- Backs the five pads that catch a tilting frame on a soccer robot.
- Datum: front edge of the deck's tongue, middle, top surface. The tongue is 60 wide and 4 thick, and may be drilled.
- All pads are 5 high and point forward.
- Sponge, 5 wide, in the middle, and two foam pads, 16.5 wide, at 11.6 each side: rear ends 3.8 behind the edge.
- Two hard stops, 6 wide, at 25.8 each side: rear ends level with the edge.
- A battery starts 9.5 behind the edge.
- Load: 125 N rearward on each hard stop.
- Make 16 a year.

The pads need two backing faces, 3.8 mm apart in depth, so the block is a flat bar with a wide notch in front. It is milled from 6061-T6 and anodised, 60 wide like the tongue, 5 high like the pads and 7.5 deep. That leaves 2 mm to the battery.

The notch is 44 wide. Its inner corners have a radius of 2.1 for the cutter, and the foam pads end 2.15 short of its sides, so they lie flat against the back.

The two horns beside the notch carry the hard stops. An M2.5 screw comes up through the deck into the root of each horn at 24.7 from the middle, almost straight behind the stop. Each takes its 125 N in shear: 125 / 3.39 = 37 MPa. Nothing stands above the pads.

CAD program (CadQuery, mm):

```python
"""Damper block."""

import cadquery as cq


def both_sides(*points):
    return [(side * p[0], *p[1:]) for side in (1, -1) for p in points]


TONGUE_W = 60
TONGUE_Y = -45.5
PIVOT = (-53.5, 18)
BAFFLE_Y = -5.9
BAFFLE_T = 5
DAMPER_BACK, DAMPER_H, DAMPER_SCREWS = -38, 5, both_sides((24.7, -41))
SPONGE, SPONGE_NOTCH, SPONGE_PRELOAD = (5, 13, DAMPER_H), 44, 0.3  # soft: it alone bears the ball that is dribbled, with under 4 N
SPONGE_SEAT = PIVOT[0] + BAFFLE_Y + BAFFLE_T + SPONGE[1] - SPONGE_PRELOAD

notch = (
    cq.Workplane("XY")
    .box(SPONGE_NOTCH, SPONGE_SEAT - TONGUE_Y, DAMPER_H, centered=(True, False, False))
    .edges("|Z and >Y")
    .fillet(2.1)
)

result = (
    cq.Workplane("XY")
    .box(TONGUE_W, DAMPER_BACK - TONGUE_Y, DAMPER_H, centered=(True, False, False))
    .edges("|Z")
    .fillet(1)
    .cut(notch)
    .faces(">Z")
    .workplane(origin=(0, 0, DAMPER_H))
    .pushPoints([(x, y - TONGUE_Y) for x, y in DAMPER_SCREWS])
    .hole(2.5)
)
```
